A dry, spherical pressure hull for 500 m of sea water is welded together from segments. This is the plain segment, without openings.

- Datum: the hull's centre. The outside radius is 800 mm, because fittings are cut to it.
- Five segments fill a half sphere, so each spans 72° about the polar axis.
- The wide end meets the other half on the plane through the centre, square to the polar axis.
- The narrow end meets a ring or end cap on a circle of 720 mm diameter about that axis.
- Equipment inside needs a free radius of 770 mm.
- Load: 5 MPa from outside, over the whole surface.
- All seams are full-strength welds, reached from both sides on the long edges and the wide end.
- Twelve are needed a year.

The wall comes first. At 16 mm the shell carries 5 × 800 / (2 × 16) = 125 MPa, against a yield of 355 MPa for S355, and leaves an inside radius of 784 mm. Pressure from outside can also buckle it: a perfect sphere would give way at 1.21 × 206,000 × (16 / 792)² = 102 MPa. A fifth of that, to allow for the flats and dents of a welded shell, is still 20 MPa, so yield comes first, at 14 MPa.

Because dishing stretches the plate, the segment is laser cut with 20 mm to spare all round, dished in the press, and only then trimmed and bevelled. It measures about 940 by 840 mm across its chords, far easier to press than a half sphere 1.6 m wide, and one tool serves every segment.

The long edges and the wide end carry a double V, 30° on each side: 10 mm deep inside, 4 mm outside, with a 2 mm root between. The seam is welded from inside, gouged back and capped from outside. Edges are set back 0.05 mm from the seam planes, so the roots close.

The narrow end has a single 45° bevel that opens outward over a 2 mm root, for the weld to the ring or cap.

CAD program (build123d, mm):

```python
"""Petal."""

from math import radians, sqrt, tan
from types import SimpleNamespace as Sizes
from build123d import *

HULL_R = 800
HULL_WALL = 16
PETALS, SEAM, POLE_R = 5, 0.1, 360.1
BEVEL = Sizes(outer=4, inner=10, angle=30, pole=45, root=2, crown=30)  # depths, and angles from the seam's face


def seat_height(bore, r=HULL_R):
    """Distance from a sphere's centre at which the edge of a bore lies on it."""
    return sqrt(r ** 2 - (bore / 2) ** 2)


def petal_seams():
    """The planes of a petal's two long edges and of its wide end, each looking into the metal."""
    return [*(Plane.XY.rotated((side * (90 - 180 / PETALS), 0, 0)).offset(SEAM / 2) for side in (-1, 1)), Plane.ZY.offset(SEAM / 2)]


POLE_ROOT = seat_height(2 * POLE_R, HULL_R - HULL_WALL) + BEVEL.root


def bevel(face, root, r, z):
    """Grinds an edge that runs round the normal of a plane, from its root (radius, height) out by r and up by z."""
    x, y = root
    with BuildSketch(Plane(face.origin, x_dir=face.x_dir, z_dir=-face.y_dir)) as waste:
        with BuildLine():
            Polyline((x, y), (x + r, y + z), (x, y + z) if y else (x + r, y), close=True)
        make_face()
    revolve(waste.sketch, Axis(face.origin, face.z_dir), mode=Mode.SUBTRACT)


openings = ()

with BuildPart() as part:
    with BuildSketch(Plane.XY) as section:
        Circle(HULL_R)
        Circle(HULL_R - HULL_WALL, mode=Mode.SUBTRACT)
        with Locations((-SEAM / 2, POLE_R)):
            Rectangle(HULL_R, HULL_R, align=(Align.MAX, Align.MIN), mode=Mode.INTERSECT)
    revolve(section.sketch, Axis.X, 180)
    for seam in petal_seams()[:2]:
        split(bisect_by=seam, keep=Keep.TOP)
    for seam in petal_seams():
        for root, run in ((HULL_R - BEVEL.outer, HULL_WALL), (HULL_R - HULL_WALL + BEVEL.inner, -HULL_WALL)):
            bevel(seam, (root, 0), run, HULL_WALL * tan(radians(BEVEL.angle)))
    bevel(Plane.ZY, (POLE_R, POLE_ROOT), 2 * HULL_WALL * tan(radians(BEVEL.pole)), 2 * HULL_WALL)  # for the weld to the ring or end cap
    for at, way, d in openings:
        with Locations(Plane(at, z_dir=way)):
            Cylinder(d / 2, 200, mode=Mode.SUBTRACT)

result = part.part
```
